- Insulates a heated and cooled plate and the cup above it, and keeps humid room air off them.
- Datum: centre of its foot, which rests on a foam sheet 88 x 64 mm with 6 mm corners.
- Inside it: the plate, 75 x 51 mm, then the cup, 78.1 x 54.1 mm at 4.5 mm up and 77.35 x 53.35 mm at 45.8 mm up.
- Above: the underside of the case's top, at 45.8 mm. The joint between case and cup must be closed too.
- Leads 1.8 mm thick leave through the front: one at x 0, 2.5 mm up; two side by side at x −28, 0.25 mm up.
- Fitted from above, before the case.
- Plate at 0 to 100 °C, 120 °C in a fault.
- 4,000 a year.

To seal against three neighbours without glue, the part has to be soft and slightly too big. I mould it in closed-cell EPDM foam with a 5 mm wall.

It is 47.8 mm high in a space of 45.8 mm, so the case presses it down by 2 mm and that shuts the joint round the cup.

The inside narrows upwards by 1°, from 78 x 54 mm to about 76.3 x 52.3 mm. It slips over the cup easily at first and grips it by about 0.5 mm a side under the case's top. The same taper lets the core out from below.

The leads pass through two slits that are open at the foot, so the sleeve drops over wires already in place. The single slit is 1.6 mm wide for a 1.8 mm lead, and the foam grips the lead's sides. Below the lead the bare slit is open, about 1.6 mm wide and 1.6 mm high, and would let humid air in. The other, 3.8 mm wide, just takes the pair, with small gaps round the wires. I therefore have both slits filled with neutral-cure silicone from the front, over their full width and height, once the sleeve is on and before the case is fitted. Silicone stands the plate's 120 °C. It has to be cut before the sleeve can come off again.

CAD program (OpenSCAD, mm):

```openscad
/* Sleeve. */

$fn = 96;

DECK = 98;
WALL = 2.2;
DRAFT = 1;
COLLAR_Z = 104.5;
BLOCK_H = 46.5;
BLOCK_PROUD = 0.5;
SEAT_T = 10;
MODULE_T = 4;
NEST_DEPTH = 0.5;
CUTOUT_X = -28;
FOAM_W = 88;
FOAM_D = 64;
FOAM_R = 6;
GASKET_T = 5;
SLEEVE_WALL = 5;
SLEEVE_SQUEEZE = 2;
SLITS = [[0, 1.6, 3.4], [CUTOUT_X, 3.8, 1.2]];  // place, width and height; for the single lead and the pair, filled with silicone once the sleeve is on
BLOCK_TOP = COLLAR_Z + BLOCK_PROUD;
BLOCK_Z = BLOCK_TOP - BLOCK_H;
SEAT_Z = BLOCK_Z - SEAT_T;
SINK_Z = SEAT_Z + NEST_DEPTH - MODULE_T;
SLEEVE_H = DECK - WALL - SINK_Z - GASKET_T + SLEEVE_SQUEEZE;
eps = 0.01;

// It narrows upward, and closes tight round the cup under the case's top.
module sleeve_body(wall, over = 0) {
    r = FOAM_R + wall - SLEEVE_WALL;
    hull()
        for (x = [-1, 1], y = [-1, 1])
            translate([x * (FOAM_W / 2 - FOAM_R), y * (FOAM_D / 2 - FOAM_R), -over])
                cylinder(
                    h = SLEEVE_H + 2 * over,
                    r1 = r + over * tan(DRAFT),
                    r2 = r - (SLEEVE_H + over) * tan(DRAFT)
                );
}

module sleeve_slits() {
    rotate([90, 0, 0])
        linear_extrude(FOAM_D)
            for (s = SLITS) {
                w = s[1];
                h = s[2];
                top = w - 2 * h * tan(2 * DRAFT);
                translate([s[0], 0])
                    polygon([
                        [-w / 2, -eps], [w / 2, -eps], [w / 2, 0],
                        [top / 2, h], [-top / 2, h], [-w / 2, 0]
                    ]);
            }
}

difference() {
    sleeve_body(SLEEVE_WALL);
    sleeve_body(0, eps);
    sleeve_slits();
}
```
